Design the screw that drives a two-jaw gear puller. Take the top face of the puller's boss as datum.

The boss is 20 mm high and tapped M12 x 1.75 right through, with 13 mm countersunk mouths. The screw's tip must travel from 30 to 95 mm below the datum with at least 12 mm of thread engaged, and the screw must then stop against the boss. A bought 6 mm ball sits in the tip and enters 60 degree shaft centres, DIN 332 A1.6 to A2.5 (largest mouth 5.3 mm); nothing else may touch the shaft there.

A 14 mm spanner or socket turns it. The jaw heads beside it rise 6 mm above the datum and come within 10.5 mm of the axis, and the spanner must clear them.

Thrust is 17.8 kN at 30 N m. The screw is oiled but lives in damp vans. Quantity: 20,000 a year.

Thrust and torque together call for a hard alloy steel: 42CrMo4 at 38 HRC. The thread's 9.75 mm root carries 17.8 kN / 75 mm² = 240 MPa.

The blank is cold headed with its hexagon, collar and ball cup. The nose is then turned and the thread cut. After hardening the cup is ground to 5.98 mm, so that it grips the ball. Its round floor takes the thrust at 630 MPa. The ball stands 2 mm out, which keeps the nose 0.4 mm off the shaft in the largest centre.

The nose is 8.3 mm across, so it passes through the tapped hole. Thread down to 90 mm lets the tip travel from about 25 to 101.5 mm. A relief under the 16.5 mm collar lets it seat on the boss; at 9.7 mm across it sees 167 MPa in torsion.

The hexagon reaches 18.2 mm up and leaves 12 mm for the spanner above the jaw heads. The finish is phosphate and oil.

The part in FreeCAD (millimetres):

```python
"""Forcing screw."""

import FreeCAD as App
import Part
from FreeCAD import Vector
from math import cos, radians, sin, tan

THREAD_D, PITCH = 12, 1.75  # ISO 261 M12, 6H/6g
HEX_AF = 14 - 0.15  # ISO 272 hexagon for a 14 mm spanner or socket, in the middle of its tolerance
HEX_CORNER_D, HEX_TOP, HEX_BEVEL = 15.7, 18.2, 1
CROWN_D, CROWN_R, CROWN_RISE, HEAD_H = 12.2, 0.8, 0.3, 19.5
COLLAR_D, COLLAR_H, COLLAR_BEVEL = 16.5, 2.5, 0.4  # its top is flat inside the bevel
RELIEF_D, RELIEF_L, RELIEF_R = 9.7, 4.5, 1.5  # lets the collar seat on the boss
CREST_D, ROOT_D, ROOT_W, FLANK_ANGLE = 11.9, 9.75, 0.3, 60  # the thread's play comes off the screw
THREAD_START, THREAD_END, THREAD_CHAMFER = 2.6, 90, 1.2  # the thread starts in the middle of the relief
NOSE_D, NOSE_END, NOSE_R = 8.3, 99.5, 0.6
BALL_D, BALL_PROUD = 6, 2  # seats in a shaft's 60 degree centre, DIN 332 A1.6 to A2.5, with the nose clear
CUP_D = BALL_D - 0.02  # its mouth grips the ball, and its round floor takes the thrust
BALL_Z = -NOSE_END - BALL_PROUD + BALL_D / 2


def rounded_outline(corners):
    """A face through (u, v, corner radius) points, the first of them sharp."""
    points = [Vector(u, 0, v) for u, v, radius in corners]
    edges = []
    last = points[0]
    for i in range(1, len(corners)):
        corner, radius = points[i], corners[i][2]
        if radius:
            back = (points[i - 1] - corner).normalize()
            ahead = (points[(i + 1) % len(points)] - corner).normalize()
            half_angle = back.getAngle(ahead) / 2
            setback = radius / tan(half_angle)
            start, end = corner + back * setback, corner + ahead * setback
            middle = corner + (back + ahead).normalize() * (radius / sin(half_angle) - radius)
            edges.append(Part.LineSegment(last, start).toShape())
            edges.append(Part.Arc(start, middle, end).toShape())
            last = end
        else:
            edges.append(Part.LineSegment(last, corner).toShape())
            last = corner
    edges.append(Part.LineSegment(last, points[0]).toShape())
    return Part.Face(Part.Wire(edges))


def screw_head_section():
    """Half section of the collar, the hexagon over its corners, and the crown."""
    return rounded_outline([
        (0, 0, 0), (COLLAR_D / 2, 0, 0), (COLLAR_D / 2, COLLAR_H - COLLAR_BEVEL, 0), (HEX_CORNER_D / 2, COLLAR_H, 0),
        (HEX_CORNER_D / 2, HEX_TOP - HEX_BEVEL, 0), (CROWN_D / 2, HEX_TOP, 0),
        (CROWN_D / 2, HEAD_H - CROWN_RISE, CROWN_R), (CROWN_D / 4, HEAD_H, 25), (0, HEAD_H, 0)])


def thread_groove():
    """One right-hand turn of the vee, rising from z = 0."""
    mouth = ROOT_W + (THREAD_D - ROOT_D) * tan(radians(FLANK_ANGLE / 2))
    vee = Part.makePolygon([
        Vector(ROOT_D / 2, 0, -ROOT_W / 2), Vector(THREAD_D / 2, 0, -mouth / 2), Vector(THREAD_D / 2, 0, mouth / 2),
        Vector(ROOT_D / 2, 0, ROOT_W / 2), Vector(ROOT_D / 2, 0, -ROOT_W / 2)])
    helix = Part.Wire(Part.makeHelix(PITCH, PITCH, THREAD_D / 2).Edges)
    return helix.makePipeShell([vee], True, True)


turns = round((THREAD_END - THREAD_START) / PITCH) + 1
head = screw_head_section().revolve(Vector(0, 0, 0), Vector(0, 0, 1), 360)

# Shank, nose and the ball's cup
shank = rounded_outline([
    (0, 0, 0), (0, -NOSE_END, 0), (NOSE_D / 2, -NOSE_END, NOSE_R), (NOSE_D / 2, -THREAD_END, 0),
    (CREST_D / 2 - THREAD_CHAMFER, -THREAD_END, 0), (CREST_D / 2, THREAD_CHAMFER - THREAD_END, 0), (CREST_D / 2, 0, 0),
]).revolve(Vector(0, 0, 0), Vector(0, 0, 1), 360)
cup_mouth = Part.makeCylinder(CUP_D / 2, BALL_D, Vector(0, 0, BALL_Z - BALL_D))
cup_floor = Part.makeSphere(CUP_D / 2, Vector(0, 0, BALL_Z), Vector(0, 0, 1), 0, 90, 360)
relief_top, relief_bottom = -THREAD_START + RELIEF_L / 2, -THREAD_START - RELIEF_L / 2
relief = rounded_outline([
    (COLLAR_D / 2, relief_bottom, 0), (COLLAR_D / 2, relief_top, 0),
    (RELIEF_D / 2, relief_top, RELIEF_R), (RELIEF_D / 2, relief_bottom, RELIEF_R),
]).revolve(Vector(0, 0, 0), Vector(0, 0, 1), 360)
shank = shank.cut(cup_mouth).cut(cup_floor).cut(relief)

hex_corner_r = HEX_AF / cos(radians(30)) / 2
hexagon = Part.makePolygon([
    Vector(hex_corner_r * cos(radians(60 * k)), hex_corner_r * sin(radians(60 * k)), COLLAR_H)
    for k in (0, 1, 2, 3, 4, 5, 0)])
hex_cutter = Part.makeCylinder(COLLAR_D, HEAD_H, Vector(0, 0, COLLAR_H)).cut(
    Part.Face(hexagon).extrude(Vector(0, 0, HEAD_H)))

groove = thread_groove()
grooves = [groove.translated(Vector(0, 0, -THREAD_START - (k + 1) * PITCH)) for k in range(turns)]

result = head.fuse(shank).cut(hex_cutter).removeSplitter().cut(grooves)
Part.show(result)
```
